When a serving robot nods forward in a hard stop, two of these catch it before the bumper hits the floor; 20 are needed a year. Each hangs under a 5 mm aluminium plate whose underside is 75 mm above the floor, 181 mm to one side and 227 mm ahead of the axle, and the plate's edge lies 15 mm outward of that point. It must stay clear of a 1:12 ramp, which rises 20 mm there, and touch down by about 8° of tilt, where a sprung castor runs out of travel; it then takes 300 N, three times that in a shock, while the floor drags on it with half the load.

The height settles most of it. At 43 mm the sole stands 32 mm off the floor: 12 mm clear of the ramp, yet down at 8° of tilt.

The foot is a solid block that tapers from 76 x 30 mm at the plate to 54 x 22 at the sole, with 5 mm rounded edges so that it slides and doesn't catch. In a shock, drag makes 450 x 43 = 19 N·m. The load itself, at least 15 mm from the tipping edge, holds 13.5 of that. Two screws take the rest with about 200 N each.

The screws stand 30 mm apart in 10 mm counterbores, 32 mm deep, so their heads never touch the floor. With 11 mm of nylon under each head, M5 x 16 screws fill the plate's 5 mm of thread.

PA12 is tough and doesn't scratch floors. Powder printing needs no mould for this number.

CAD program (FreeCAD, mm):

```python
"""Parking foot."""

import FreeCAD as App
import Part
from FreeCAD import Vector

Z = Vector(0, 0, 1)
CLEAR = {3: 3.4, 4: 4.5, 5: 5.5, 6: 6.6, 8: 9}  # ISO 273 clearance holes
FOOT_H = 43
FOOT_TOP = (76, 30)
FOOT_SOLE = (54, 22)
FOOT_SCREWS = 30
FOOT_CLAMP = 11


def rounded_rectangle(length, width, radius, z):
    x, y = length / 2, width / 2
    i, j = x - radius, y - radius
    return Part.Wire([
        Part.makeLine(Vector(-i, -y, z), Vector(i, -y, z)),
        Part.makeCircle(radius, Vector(i, -j, z), Z, 270, 360),
        Part.makeLine(Vector(x, -j, z), Vector(x, j, z)),
        Part.makeCircle(radius, Vector(i, j, z), Z, 0, 90),
        Part.makeLine(Vector(i, y, z), Vector(-i, y, z)),
        Part.makeCircle(radius, Vector(-i, j, z), Z, 90, 180),
        Part.makeLine(Vector(-x, j, z), Vector(-x, -j, z)),
        Part.makeCircle(radius, Vector(-i, -j, z), Z, 180, 270),
    ])


foot = Part.makeLoft([
    rounded_rectangle(*FOOT_TOP, 10, 0),
    rounded_rectangle(*FOOT_SOLE, 9, -FOOT_H),
], True)
foot = foot.makeFillet(5, [e for e in foot.Edges if e.CenterOfMass.z < -FOOT_H + 0.01])
for x in (-FOOT_SCREWS / 2, FOOT_SCREWS / 2):
    base = Vector(x, 0, -FOOT_H)
    foot = foot.cut(Part.makeCylinder(5, FOOT_H - FOOT_CLAMP, base))
    foot = foot.cut(Part.makeCylinder(CLEAR[5] / 2, FOOT_H + 1, base))

result = foot
Part.show(result)
```
